Outboard side of a wearable arm's upper link, 25 mm from its partner. Datum: shoulder axis, X toward the elbow, Y forward, mm.

- Flanged bearings: 19 outside at (300, 0) and (273.5, −17.9); 16 at (243.5, −18).
- Servo body 12.2 × 22.8, long side across, centred (209.5, −12.7); M2 screws 27.8 apart.
- Shoulder link, M4: (46, −14.5), (57, −14.5), (60, 12.5), (71, 12.5).
- Rail: eight M3 screws at y −2, x 51 to 191.
- Spring post (43, −45.5), pulled with 291 N. From it a line slants 4° toward −Y; a runner's 8 mm tongue slides there, 176 to 264 out.
- Cord posts, M4: (50, −25), (320, −47), (320, −70).
- Elbow stops: (319, −25.5), (263.9, 11.5).
- Parking pin, 5 mm: (278.8, 12.2).
- Cuff screws, M4: (136, −22), (178, −22).
- Spacers to the partner, 8 mm with 5.5 mm pegs and tapped M4, stand at the elbow stops, the cuff screws, the spring post and the cord post at (320, −47).
- The pair bends with 58 N m.

Five a year, indoors.

So many neighbours at exact places call for one flat plate that locates them all. It is 3.04 mm 6061-T6, laser-cut; the bearing seats and the spacers' peg holes are then reamed, and the rail's M3 and the servo's M2 holes tapped.

The body is 50 to 56 mm deep. Its weakest section is near x = 178, where two spacer holes cut the 50 mm depth: half of 58 N m makes about 32 MPa there. Bearing seats get a 0.3 mm lead-in for pressing.

The spring's line runs below the body, so a foot reaches down at the elbow end and carries the two lower cord posts. From it a slotted finger points back along the spring. Its slot is 8.35 mm wide for the 8 mm tongue, with about 4.3 mm of metal on either side, and its ends stop the runner.

The servo drops into a window with 0.5 mm of play. Six more spacers tie this plate to its partner.

The model, in FreeCAD:

```python
"""Outer arm plate."""

import FreeCAD as App
import Part
from FreeCAD import Vector
from math import atan2, cos, degrees, dist, radians, sin, tan

UPPER_ARM = 300
RANGE = {"swing": (-20, 70), "shoulder": (-30, 120), "elbow": (0, 120), "wrist": (-30, 30), "hip": (-15, 90), "splay": (-10, 30), "knee": (-5, 120)}


def turned(x, y, angle, about=(0, 0)):
    """The point (x, y) turned by an angle and laid off from another point."""
    c, s = cos(radians(angle)), sin(radians(angle))
    return about[0] + x * c - y * s, about[1] + x * s + y * c


CLEAR = {2: 2.4, 3: 3.4, 4: 4.3, 5: 5.3, 6: 6.6, 8: 8.4}
PLATE = 3.04
LINK_R = 21.5
SPACER_D = 8
PEG_D = 5.5
STOP_OFF = LINK_R + SPACER_D / 2  # a spacer this far off a link's centre line meets its edge
F698, F625 = (8, 19, 6, 22, 1.5, 11.4), (5, 16, 5, 18, 1, 8.2)
LARGE_SEAT, SMALL_SEAT = (round(bearing[1] - 0.01, 2) for bearing in (F698, F625))  # M7 seats of the outer rings
SEAT_LEAD = 0.3
TAB_AT, ANCHOR_ANGLE, CAM_AT, SERVO_AT = 32, 34, (56.5, 18), (90.5, 18)
ANCHOR_AT = turned(TAB_AT, 0, ANCHOR_ANGLE)
SERVO_L = 22.8
SERVO_W = 12.2
SERVO_OFF = 5.3
SERVO_PITCH = 27.8
LOCKS = {"shoulder": ((0, 0), 146, 1), "elbow": ((UPPER_ARM, 0), 180, 1), "wrist": ((0, 0), 0, -1), "hip": ((0, 0), 90, 1)}
STOW_R = 24.5
STOW_HOLE = 5.2
STOW_ANGLE = {"shoulder": 30, "elbow": 150}
STOW_AT = {name: turned(STOW_R, 0, angle, LOCKS[name][0]) for name, angle in STOW_ANGLE.items()}
LAP_SCREWS = [(46, -14.5), (57, -14.5), (60, 12.5), (71, 12.5)]
TOP_IDLER, HEEL_IDLER, DEAD_END = (50, -25), (320, -47), (320, -70)
SPRING_POST, SPRING_SLANT = (43, -45.5), -4
UPPER_ARM_TOP = [(195, -37, 30), (180, -31, 30), (58, -31, 6), (49, -52.5, 5), (36, -52.5, 5), (37.5, 0, 4), (58, 19, 6)]
UPPER_ARM_TIES = [(146, 12.5), (179, 12.5), (199, 12.5), (221, 6), (251, 12.5), (284, -30)]
ELBOW_STOPS = [turned(19, -STOP_OFF, RANGE["elbow"][0], (UPPER_ARM, 0)), turned(28, STOP_OFF, RANGE["elbow"][1], (UPPER_ARM, 0))]
SHACKLE_EYE = 8
SHACKLE_TURNS = 3
WORKING_COILS = 44
ELBOW_SPRING = {"wire": 3, "outer": 21, "active_coils": WORKING_COILS + 2 * SHACKLE_TURNS, "free_length": 158, "fitted_length": 182, "initial_tension": 70}
RUNNER_AT = ELBOW_SPRING["fitted_length"] + 2 * SHACKLE_EYE
RUNNER_PITCH = 16
RUNNER_TONGUE = 8
RUNNER_PLAY = 0.35
RUNNER_TRAVEL = (-18, 46)
RAIL_PITCH = 20
ARM_RAIL_L = 160
ARM_RAIL_AT = (121, -2)
CUFFS = {
    "Arm": {"r": 50, "wall": 2.4, "x": (82, 232), "y": -22, "screws": [(136, -22), (178, -22)], "strap": 157, "side": -1, "spare": 45},
    "Forearm": {"r": 38, "wall": 2.4, "x": (6, 195), "y": 9, "screws": [(58, 0), (108, 0), (132, 0)], "strap": 172, "side": -1, "spare": 0},
    "Thigh": {"r": 75, "wall": 3.6, "x": (178, 236), "y": 0, "screws": [(186, 0), (228, 0)], "strap": 207, "side": 1, "spare": 0},
    "Shank": {"r": 55, "wall": 3.2, "x": (136, 194), "y": 0, "screws": [(144, 0), (186, 0)], "strap": 165, "side": 1, "spare": 0},
}


def outline(corners):
    """A flat outline through corners (x, y, radius)."""
    points = [Vector(x, y, 0) for x, y, radius in corners]
    arcs = []
    for i, (x, y, radius) in enumerate(corners):
        corner = points[i]
        back = (points[i - 1] - corner).normalize()
        ahead = (points[(i + 1) % len(points)] - corner).normalize()
        half = back.getAngle(ahead) / 2
        inward = (back + ahead).normalize()
        reach = radius / tan(half)
        arcs.append((corner + back * reach, corner + inward * (radius / sin(half) - radius), corner + ahead * reach))
    edges = []
    for i, arc in enumerate(arcs):
        edges.append(Part.LineSegment(arcs[i - 1][2], arc[0]).toShape())
        edges.append(Part.Arc(*arc).toShape())
    return Part.Face(Part.Wire(edges))


def slot(start, end, width):
    """A round-ended slot between two centres."""
    length, r = dist(start, end), width / 2
    angle = degrees(atan2(end[1] - start[1], end[0] - start[0]))
    a, b, tip, c, d, tail = [
        Vector(*turned(x, y, angle, start), 0)
        for x, y in ((0, -r), (length, -r), (length + r, 0), (length, r), (0, r), (-r, 0))
    ]
    edges = [Part.LineSegment(a, b), Part.Arc(b, tip, c), Part.LineSegment(c, d), Part.Arc(d, tail, a)]
    return Part.Face(Part.Wire([edge.toShape() for edge in edges]))


def hole(at, diameter):
    """A round cutter through the plate."""
    return Part.makeCylinder(diameter / 2, PLATE, Vector(at[0], at[1], 0))


def lock_point(name, x, y):
    """A point of a lock's frame on the plate that carries the lock."""
    axle, way, hand = LOCKS[name]
    return turned(x, hand * y, way, axle)


def lock_holes(name):
    """The bearing seats of a lock, the servo's window and its M2 holes."""
    width, length = SERVO_W + 0.5, SERVO_L + 0.5
    servo_y = SERVO_AT[1] - SERVO_OFF
    window = Part.makeBox(width, length, PLATE, Vector(-width / 2, -length / 2, 0))
    window.rotate(Vector(0, 0, 0), Vector(0, 0, 1), LOCKS[name][1])
    window.translate(Vector(*lock_point(name, SERVO_AT[0], servo_y), 0))
    return [
        hole(lock_point(name, 0, 0), LARGE_SEAT),
        hole(lock_point(name, *ANCHOR_AT), LARGE_SEAT),
        hole(STOW_AT[name], STOW_HOLE),
        hole(lock_point(name, *CAM_AT), SMALL_SEAT),
        window,
        hole(lock_point(name, SERVO_AT[0], servo_y - SERVO_PITCH / 2), 2),
        hole(lock_point(name, SERVO_AT[0], servo_y + SERVO_PITCH / 2), 2),
    ]


def rims(piece, *diameters):
    """The round edges of these diameters."""
    return [edge for edge in piece.Edges if isinstance(edge.Curve, Part.Circle) and edge.isClosed() and any(abs(2 * edge.Curve.Radius - d) < 0.002 for d in diameters)]


def rail_holes(length):
    count = (length - 10) // RAIL_PITCH + 1
    return [RAIL_PITCH * (k - (count - 1) / 2) for k in range(count)]


def on_spring(along):
    """A point on the elbow spring's axis."""
    return turned(along, 0, SPRING_SLANT, SPRING_POST)


UPPER_ARM_SPACERS = [*ELBOW_STOPS, *UPPER_ARM_TIES, *CUFFS["Arm"]["screws"], SPRING_POST, HEEL_IDLER]

first, last = RUNNER_AT + RUNNER_TRAVEL[0], RUNNER_AT + RUNNER_PITCH + RUNNER_TRAVEL[1]
up = Vector(0, 0, PLATE)
plate = outline([*UPPER_ARM_TOP, (323, 19, 20), (327, -77, 7), (305, -77, 4), (290, -37, 3)]).extrude(up)
guide = slot(on_spring(first), on_spring(last), RUNNER_TONGUE + 9).extrude(up)  # guides the spring's runner
plate = plate.fuse(guide).removeSplitter()
runner_way = slot(on_spring(first), on_spring(last), RUNNER_TONGUE + RUNNER_PLAY).extrude(up)
plate = plate.cut([runner_way, *lock_holes("elbow")])
plate = plate.makeChamfer(SEAT_LEAD, rims(plate, LARGE_SEAT, SMALL_SEAT))

holes = [hole(at, PEG_D) for at in UPPER_ARM_SPACERS]
holes += [hole(at, CLEAR[4]) for at in (*LAP_SCREWS, TOP_IDLER, DEAD_END)]
holes += [hole((ARM_RAIL_AT[0] + x, ARM_RAIL_AT[1]), 3) for x in rail_holes(ARM_RAIL_L)]

result = plate.cut(holes)
Part.show(result)
```
